Motor torque of up to 12 N·m at 2,500 rpm enters an AGV's hub gear through this shaft, whose other end carries a 12 N·m brake; 400 a year run in grease behind a seal. Positions along the axle from the wheel's middle, minus towards the brake: brake hub, bore 12 with a 4 × 4 × 14 key, −80 to −63, held endwise; spacer to −41; the only bearing, 12 × 28 × 8, its inner ring slid on with removable retaining compound, to −33; seal for Ø14, −32 to −25, pushed on from the brake end; plain bush of Ø14, −16.4 to 3.6, then a shim to 5; three planets (27 teeth, module 1.5, radius 33.75), 5.1 to 17.5. The motor's sleeve has 18 internal teeth of module 1.5, bore 25.5 and root 28.6, from 19.5 to 27.5, and may sit slightly out of line.

Planets on radius 33.75 need an 18-tooth sun, the same toothing as the motor's sleeve. I make shaft, sun and coupling teeth in one piece of 16MnCr5: turned, hobbed, case-hardened and ground.

- **Sun:** Ø30 from 5.1 to 18.5 mm.
- **Coupling end:** the same teeth run on to 27 mm with their tips cut to Ø28. That leaves 0.3 mm to the sleeve's root, so this end floats and needs no second bearing.
- **Journal:** Ø13.96 for bush and seal. Towards the brake it narrows to Ø13 in a 15° cone. That alone does not spare the seal's lip: a Ø14 seal wants a lead-in from about Ø12, and the step up to Ø13 at −33 has a sharp edge. So the seal goes on over a thin fitting sleeve, Ø12 inside and Ø13 outside with a tapered nose, which butts against that step and covers the keyseat and the circlip groove.
- **Brake end:** Ø11.99 for bearing, spacer and brake hub, with a keyseat and a circlip groove just beyond −80 mm.

The keyseat is the weakest loaded section. Counted as a round of 12 − 2.5 = 9.5 mm, it sees 71 MPa at 12 N·m.

CAD program (CadQuery, mm):

```python
"""Input shaft."""

import math
import cadquery as cq

LEAD = 0.5  # chamfer at both ends of the sun
SLIP = 0.04
CHEEK_IN = 38
BEARING_AT = 18.5
SPIGOT_DEEP = 3
HUB_M = 1.5
SUN_TEETH = 18
HUB_BACKLASH = 0.06
SUN_TIP = HUB_M * (SUN_TEETH + 2)
SHIM_T = 1
END_PLAY = 0.1
CARRIER_TOP = 4
SPLINE_D = 28
BUSH = (14, 16, 20)  # plain bush round the journal: bore, outside, length
SHAFT_BEARING = (12, 28, 8)
SEAL_LEAD = 15
SHAFT_LEAD_D = 13
SHAFT_END, BRAKE_SEAT, STUB_END = -83, (-80, -63), 27
CIRCLIP_GROOVE, CIRCLIP_SLOT = 11.5, 1.1  # DIN 471 12 x 1
BRAKE_KEY = (4, 14, 2.5, 1.8)
BEARING_SEAT_D = SHAFT_BEARING[0] - 0.01
SPIGOT_BACK = CHEEK_IN + SPIGOT_DEEP
FIRST_SUN_LOW = CARRIER_TOP + SHIM_T + END_PLAY


def polar(r, angle):
    return r * math.cos(math.radians(angle)), r * math.sin(math.radians(angle))


def corners(section):
    """A half section (diameter, z, chamfer) as points (radius, z)."""
    points, out = [cq.Vector(p[0] / 2, p[1]) for p in section], []
    for k, (p, given) in enumerate(zip(points, section)):
        ends = [p]
        if len(given) > 2:
            ends = [p + (points[j % len(points)] - p).normalized() * given[2] for j in (k - 1, k + 1)]
        out += [(e.x, e.y) for e in ends]
    return out


def flank(module, teeth, backlash, root, tip, steps=2, angle=20):
    """Radius and half angle of an involute tooth, from its root to its tip."""
    pressure, r = math.radians(angle), module * teeth / 2
    base = r * math.cos(pressure)
    half = (module * math.pi / 2 - backlash) / (2 * r) + math.tan(pressure) - pressure
    last = math.sqrt((tip / base) ** 2 - 1)
    rolls = [last * math.sqrt(k / steps) * (0.5 + 0.5 * math.sqrt(k / steps)) for k in range(steps + 1)]
    points = [(base * math.hypot(1, t), math.degrees(half - t + math.atan(t))) for t in rolls]
    return [(root, points[0][1])] + points


def gear(module, teeth, backlash, low, high, addendum=1.1, dedendum=1.25):
    """Involute teeth, one of them on +x; the blank trims their tips."""
    r = module * teeth / 2
    side = flank(module, teeth, backlash, r - dedendum * module, r + addendum * module)
    (root, root_angle), tip = side[0], side[-1][0]
    outline = cq.Workplane("XY", origin=(0, 0, low)).moveTo(*polar(root, -root_angle))
    for k in range(teeth):
        mid = 360 * k / teeth
        rise, fall = ([polar(v, mid + way * a) for v, a in side] for way in (-1, 1))
        outline = (
            outline.lineTo(*rise[1])
            .threePointArc(rise[2], rise[3])
            .threePointArc(polar(tip, mid), fall[3])
            .threePointArc(fall[2], fall[1])
            .lineTo(*fall[0])
            .threePointArc(polar(root, mid + 180 / teeth), polar(root, mid + 360 / teeth - root_angle))
        )
    return outline.close().extrude(high - low)


def key_seat(key, d, z):
    """The floor of a keyseat on the +x side of a shaft."""
    return cq.Plane(origin=(d / 2 - key[2], 0, z), xDir=(0, 0, 1), normal=(1, 0, 0))


def seal_lead(small, large):
    return (large - small) / 2 / math.tan(math.radians(SEAL_LEAD))


SHAFT_SHOULDER = SHAFT_BEARING[2] - SPIGOT_BACK
JOURNAL_D = BUSH[0] - SLIP
JOURNAL_AT = SHAFT_SHOULDER + seal_lead(SHAFT_LEAD_D, JOURNAL_D)
SHAFT_SECTION = [(0, SHAFT_END), (BEARING_SEAT_D, SHAFT_END, 1), (BEARING_SEAT_D, SHAFT_SHOULDER), (SHAFT_LEAD_D, SHAFT_SHOULDER), (JOURNAL_D, JOURNAL_AT), (JOURNAL_D, FIRST_SUN_LOW),
                 (SUN_TIP, FIRST_SUN_LOW, LEAD), (SUN_TIP, BEARING_AT, LEAD), (SPLINE_D, BEARING_AT), (SPLINE_D, STUB_END, 1), (0, STUB_END)]
BRAKE_KEY_Z = sum(BRAKE_SEAT) / 2

circlip_groove = (
    cq.Workplane("XY", origin=(0, 0, BRAKE_SEAT[0] - CIRCLIP_SLOT))
    .circle(SUN_TIP / 2)
    .circle(CIRCLIP_GROOVE / 2)
    .extrude(CIRCLIP_SLOT)
)
keyseat = (
    cq.Workplane(key_seat(BRAKE_KEY, SHAFT_BEARING[0], BRAKE_KEY_Z))
    .slot2D(BRAKE_KEY[1], BRAKE_KEY[0])
    .extrude(BRAKE_KEY[0])
)

result = (
    cq.Workplane("XZ")
    .polyline(corners(SHAFT_SECTION))
    .close()
    .revolve(360, (0, 0, 0), (0, 1, 0))
    .intersect(gear(HUB_M, SUN_TEETH, HUB_BACKLASH, SHAFT_END - 1, STUB_END + 1))
    .cut(circlip_groove)
    .cut(keyseat)
)
```
